Design the stationary handle of a one-hand cable cutter. Measure from the lower of its two rivets, downward along the handle.

- It fastens to a steel tang 9 mm thick and 15.4 mm wide, which ends 6 mm below the datum. Two 5 mm rivets pass through both, 18 mm apart and 6.6 mm in from the tang's outer edge, the one away from the other handle.
- It carries a soft grip whose guard is centred 38 mm below the datum and which runs 110 mm further. The grip is 16 mm wide and needs at least 1.5 mm of cover on each side.
- The grip's middle plane lies 8.3 mm in front of the tang's.
- The palm presses with up to 400 N, 101 mm below the datum, toward the other handle.
- The foot of an opening spring rests against the handle's inner side, 17 mm below the datum.
- The complete tool may weigh 750 g, so mass counts.
- Rain and rough handling; 30,000 a year.

A channel gives the bending depth that the palm load needs at a fraction of a solid bar's mass, and it can straddle the tang. I press it from 2 mm C45 strip, then harden, temper and paint it. The blank has a dog-leg, because the channel must shift sideways by 8.3 mm.

The neck is 13.2 mm wide outside, which leaves 9.2 mm for the 9 mm tang. At the tang's end a smooth S, 19 mm long, leads into the tail and keeps the wall even. The tail is 13 mm wide, so the grip has its 1.5 mm on each side. The open side faces the other handle and takes in the spring's foot.

About the upper rivet the moment is 400 N × 119 mm = 48 N·m. Over 18 mm that puts 2.6 kN on the lower one, or 67 MPa in double shear. The 5.1 mm holes are pierced after forming, so that they line up.

The part in FreeCAD (millimetres):

```python
"""Fixed handle.

Origin on the grip's inner edge, at the middle of the guard, 37.8 mm below the lower rivet.
x points away from the other handle, y up the handle and z to the rear, from the grip's middle plane toward the tang's.
"""

import FreeCAD as App
import Part
from FreeCAD import Vector
from math import acos, atan2, cos, degrees, hypot, pi, radians, sin


def polar(r, angle, about):
    return Vector(about[0] + r * cos(radians(angle)), about[1] + r * sin(radians(angle)), 0)


BASE_T = 9
BLADE_T = 7.6
BLADE_GAP = 0.04
SHEET = 2
TANG_W = 13.2
NECK_R = 5
MID = BLADE_GAP + BLADE_T / 2
RIVET_D = 5
SLIP = 0.1
RIVETS = [(-28.8, y) for y in (-30.5, -48.5)]
FIXED_GRIP = (-20.6, -86.3)
OPEN, TAIL_W, TAIL_R = -10, 13, 6  # the channel's edge before trimming, its width and its corner
CRANK = MID + BASE_T / 2  # brings both grips into one plane
TAIL = [(13, 16.9), (0, 16.3), (-20, 15.7), (-40, 14.5), (-60, 13.6), (-75, 14.1), (-88, 15.6), (-100, 15.8)]  # y, the steel's back
TAIL_EDGE = [(100, -52, 98.4), (12, -93, 4), (25, -97, 0)]
FIXED_NECK = (64, 19.2, TANG_W, CRANK)
NECK_END = 32
WAIST = [(-1.1, 26, 0), (-28.4, 0, -30)]  # alike on both handles, which share the grip's mould
FIXED_CHEEK = [(25, 62, 0), (-1.3, 61, 1), *WAIST]


def contour(arcs):
    """The tangents from arc to arc, and the arcs between them."""
    lines = []
    for (x, y, r), (u, v, s) in zip(arcs, arcs[1:] + arcs[:1]):
        normal = degrees(atan2(v - y, u - x) - acos((r - s) / hypot(u - x, v - y)))
        lines.append((polar(r, normal, (x, y)), polar(s, normal, (u, v)), normal))
    edges = []
    for (start, end, normal), (after, _, turned), (x, y, r) in zip(lines, lines[1:] + lines[:1], arcs[1:] + arcs[:1]):
        edges.append(Part.LineSegment(start, end).toShape())
        if r:
            middle = polar(r, (normal + turned) / 2, (x, y))
            edges.append(Part.Arc(end, middle, after).toShape())
    return Part.Face(Part.Wire(edges))


def section(y, front, back, width, back_r, z=0):
    """A section across a handle, round at the back."""
    side = width / 2
    inner = back - back_r
    low, high = z - side, z + side
    bulge = back_r * (1 - cos(pi / 4))  # from the square corner to the middle of its arc, along x and z
    a = Vector(front, y, low)
    b = Vector(inner, y, low)
    c = Vector(back, y, low + back_r)
    d = Vector(back, y, high - back_r)
    e = Vector(inner, y, high)
    f = Vector(front, y, high)
    edges = [
        Part.LineSegment(a, b),
        Part.Arc(b, Vector(back - bulge, y, low + bulge), c),
        Part.LineSegment(c, d),
        Part.Arc(d, Vector(back - bulge, y, high - bulge), e),
        Part.LineSegment(e, f),
        Part.LineSegment(f, a),
    ]
    return Part.Wire([edge.toShape() for edge in edges])


def loft(sections):
    return Part.makeLoft(sections, True, False, False, 8)


def trough(neck, inset=0, steps=6):
    """The outside of a handle's channel, or its inside: a straight neck, an S that keeps its wall, and the tail."""
    (top, back, width, crank), (end, tail_back) = neck, TAIL[0]

    def blend(y, turn):
        share, slope = (1 + cos(turn)) / 2, crank * pi / 2 * sin(turn) / (NECK_END - end)
        x, w, r = (a + share * (b - a) for a, b in ((tail_back, back), (TAIL_W, width), (TAIL_R, NECK_R)))
        return section(y, OPEN - inset, x - inset, w - 2 * inset * hypot(1, slope), r - inset, z=share * crank)

    straight = loft([blend(y, 0) for y in (top, NECK_END)])
    bend = loft([blend(NECK_END + (end - NECK_END) * k / steps, pi * k / steps) for k in range(steps + 1)])
    tail = loft([section(y, OPEN - inset, x - inset, TAIL_W - 2 * inset, TAIL_R - inset) for y, x in TAIL])
    return straight.fuse(bend).fuse(tail)


def channel(neck, cheek):
    """A pressed handle, trimmed to its outline."""
    depth = TAIL_W + CRANK
    outline = contour(cheek + TAIL_EDGE).translated(Vector(0, 0, -depth))
    return trough(neck).cut(trough(neck, SHEET)).common(outline.extrude(Vector(0, 0, 2 * depth)))


rivet_holes = [
    Part.makeCylinder(
        (RIVET_D + SLIP) / 2,
        2 * (TAIL_W + CRANK),
        Vector(FIXED_GRIP[0] - x, y - FIXED_GRIP[1], -(TAIL_W + CRANK)),
    )
    for x, y in RIVETS
]

result = channel(FIXED_NECK, FIXED_CHEEK).cut(rivet_holes)
Part.show(result)
```
